A player looks into this housing, which sits on the back of an arcade gun and holds a 150 x 78 x 44 mm display module. In mm behind the gun's flat back and above its axis, the module's front is at 40 and its centre at 108 high, with four M4 threads in its underside, 22 x 80 about 62 behind; the brow lies at 108 behind on a face curve of 95 radius, cushioned by a stuck-on foam hood 14 thick, and the nose needs room. The gun takes 4.2 x 19 tapping screws 9 to each side at heights 8, 76 and 108 and has a 16 cable hole at 44; the tether enters from above by an M20 gland, someone may lean on the rear end with 250 N, it must be light, and 120 are needed a year.

Leaning is the worst load: 250 N on the tips of the two side ears, 160 mm behind the gun, makes 40 Nm. Six screws share it, and the top pair takes about 110 N each. They clamp a wall 6 mm thick, while the shell is 2.5 mm to save weight. Wells lead the lowest two screws through the tail.

The housing is printed in ABS, as a mould does not pay at this volume. It stands on the mounting wall, so the screws squeeze that wall's layers together. It is then sanded and painted.

The rear is hollowed to a 109 mm radius, the face curve plus the hood's 14 mm. A 154 x 82 mm opening lets the module in with 2 mm all round, and the flange round it carries the hood. A notch clears the nose. Four posts below the module take its screws from underneath, with 3 mm under each head. The bridge on top has a 20.6 mm hole for the gland.

CAD program (CadQuery, mm):

```python
"""Viewer housing: x runs forward along the gun's axis, y up and z to its right; the gun's flat back is at x = -128."""

import cadquery as cq

CLEAR = {3: 3.4, 4: 4.5, 5: 5.5, 6: 6.6}  # clearance holes
GLAND_HOLE = 20.2  # M20; every plug of the tether passes it
WALL = 2.5
GUN_HALF = 24
GUN_BACK = -128
TAIL_BOTTOM = -8
MOUNT_Y = (8, 76, 108)
MOUNT_Z = 9
MOUNT_T = 6
WIRE_HOLE = (44, 16)
VIEW_Y, VIEW_W, VIEW_H, VIEW_BACK, VIEW_R, VIEW_EDGE = 108, 184, 104, -250, 60, 40
BRIDGE, BRIDGE_X, GLAND_X, TAIL_L = (92, 56, 182), -178, -196, 45
EAR, EAR_AT, EAR_OUT, EAR_SEAM = (96, 36, 7), (-240, 132), 95, -275
HOOD = (174, 120, 50)
HOOD_BACK = -300
HOOD_T = 14
FACE_X, FACE_R = -236, 95  # the brow; at each eye this curve lies 13 from the lens
NOSE, NOSE_X = ((30, -64), (9, -14)), -200  # half width and height, below and above
LENS_X = -219  # the lenses' flat side; they bulge 9 toward the eyes
HEADSET, HEADSET_X, HEADSET_SCREWS = (150, 78, 23, 44), -168, (22, 80)  # the display module: width, height, corner, depth


def grid(dx, dy, at=(0, 0)):
    """The corners of a rectangle; two points if dy is 0."""
    return [(at[0] + x, at[1] + y) for x in (-dx / 2, dx / 2) for y in sorted({-dy / 2, dy / 2})]


def both_sides(half_line):
    return [(-x, z) for x, z in half_line[::-1]] + half_line


MOUNTS = [(y, z) for y in MOUNT_Y for z in (-MOUNT_Z, MOUNT_Z)]
VIEW_BOTTOM, HEADSET_BOTTOM = VIEW_Y - VIEW_H / 2, VIEW_Y - HEADSET[1] / 2
HEADSET_HOLES = grid(*HEADSET_SCREWS, (HEADSET_X - HEADSET[3] / 2, 0))
SEAT_T = 3  # under a screw's head


def across(x):
    """A section of the viewer, looking toward the player."""
    return cq.Plane((x, VIEW_Y, 0), (0, 0, 1), (-1, 0, 0))


def face_room(grown=0):
    """The curve of the face, or one that lies so much further forward."""
    return (
        cq.Workplane("XZ", origin=(FACE_X - FACE_R, VIEW_Y + HOOD[1], 0))
        .circle(FACE_R + grown)
        .extrude(2 * HOOD[1])
    )


def nose_room():
    return (
        cq.Workplane(across(NOSE_X))
        .polyline(both_sides(list(NOSE)))
        .close()
        .extrude(NOSE_X - HOOD_BACK)
        .edges("|X and >Y")
        .fillet(8)
    )


def viewer_form(inset):
    """The viewer's outside, or with an inset the room in it."""
    form = (
        cq.Workplane(origin=(VIEW_BACK, VIEW_Y, 0))
        .box(2 * (GUN_BACK - VIEW_BACK - inset), VIEW_H - 2 * inset, VIEW_W - 2 * inset)
        .edges("|Y")
        .fillet(VIEW_R - inset)
        .faces("<Y or >Y")
        .edges()
        .fillet(VIEW_EDGE - inset)
    )
    bridge = (
        cq.Workplane(origin=(BRIDGE_X, VIEW_Y - inset, 0))
        .box(BRIDGE[0] - 2 * inset, BRIDGE[2] - VIEW_Y, BRIDGE[1] - 2 * inset, centered=(True, False, True))
        .edges()
        .fillet(12 - inset)
    )
    tail = (
        cq.Workplane(origin=(GUN_BACK - TAIL_L / 2, TAIL_BOTTOM + inset, 0))
        .box(TAIL_L - 2 * inset, VIEW_Y - TAIL_BOTTOM, 2 * (GUN_HALF - inset), centered=(True, False, True))
        .edges("|X")
        .fillet(5 - inset)
    )
    behind = cq.Workplane(across(VIEW_BACK + inset)).rect(2 * VIEW_W, 2 * VIEW_W).extrude(VIEW_W)
    return form.union(bridge).union(tail).cut(behind).cut(face_room(HOOD_T + inset))


def viewer_ear():
    ear = (
        cq.Workplane("XY", origin=(*EAR_AT, EAR_OUT))
        .rect(*EAR[:2])
        .extrude(-VIEW_EDGE / 2)
        .edges("|Z")
        .fillet(16)
        .faces(">Z")
        .edges()
        .fillet(5)
    )
    hood_way = cq.Workplane(  # it passes the hood
        origin=(VIEW_BACK - EAR[0] / 2, EAR_AT[1], EAR_OUT - EAR[2] - VIEW_EDGE / 2)
    ).box(EAR[0], 2 * EAR[1], VIEW_EDGE)
    seam = cq.Workplane(origin=(EAR_SEAM, EAR_AT[1], EAR_OUT)).box(1.5, 2 * EAR[1], 3)
    return ear.cut(hood_way).cut(seam)


ear = viewer_ear()
housing = ear.union(ear.mirror("XY")).union(viewer_form(0)).cut(viewer_form(WALL))

# the module's way in; the hood sticks on the flange round it
housing = housing.cut(
    cq.Workplane(across(LENS_X + 2 * WALL))
    .rect(HEADSET[0] + 4, HEADSET[1] + 4)
    .extrude(LENS_X - HOOD_BACK)
    .edges("|X")
    .fillet(HEADSET[2] + 2)
)
housing = housing.cut(nose_room())

for z in (BRIDGE[1] / 2 - 1, -BRIDGE[1] / 2):
    housing = housing.cut(
        cq.Workplane("XY", origin=(BRIDGE_X, BRIDGE[2] - 16, z)).slot2D(56, 6).extrude(1)
    )

# a thicker wall takes the screws, which squeeze its layers together
housing = housing.union(
    cq.Workplane(origin=(GUN_BACK - MOUNT_T / 2, TAIL_BOTTOM + 2, 0))
    .box(MOUNT_T, VIEW_Y - TAIL_BOTTOM + 8, 2 * GUN_HALF - 4, centered=(True, False, True))
)
# wells lead the lowest two through the tail
housing = housing.union(
    cq.Workplane("YZ", origin=(GUN_BACK, 0, 0)).pushPoints(MOUNTS[:2]).circle(6.5).extrude(-TAIL_L)
)
housing = housing.cut(
    cq.Workplane("YZ", origin=(GUN_BACK, 0, 0)).pushPoints(MOUNTS).circle(CLEAR[4] / 2).extrude(-MOUNT_T)
)
housing = housing.cut(
    cq.Workplane("YZ", origin=(GUN_BACK - MOUNT_T, 0, 0)).pushPoints(MOUNTS).circle(4.6).extrude(-TAIL_L)
)
housing = housing.cut(
    cq.Workplane("YZ", origin=(GUN_BACK, WIRE_HOLE[0], 0)).circle(WIRE_HOLE[1] / 2).extrude(-2 * MOUNT_T)
)
housing = housing.cut(
    cq.Workplane("XZ", origin=(GLAND_X, BRIDGE[2], 0)).circle(GLAND_HOLE / 2 + 0.2).extrude(2 * WALL)
)

# the module's screw seats look down
housing = housing.union(
    cq.Workplane("XZ", origin=(0, HEADSET_BOTTOM, 0))
    .pushPoints(HEADSET_HOLES)
    .circle(7)
    .extrude(HEADSET_BOTTOM - VIEW_BOTTOM - 1)
)
housing = housing.cut(
    cq.Workplane("XZ", origin=(0, HEADSET_BOTTOM, 0))
    .pushPoints(HEADSET_HOLES)
    .circle(CLEAR[4] / 2)
    .extrude(SEAT_T)
)
housing = housing.cut(
    cq.Workplane("XZ", origin=(0, HEADSET_BOTTOM - SEAT_T, 0))
    .pushPoints(HEADSET_HOLES)
    .circle(4.3)
    .extrude(HEADSET_BOTTOM - VIEW_BOTTOM)
)

result = housing
```
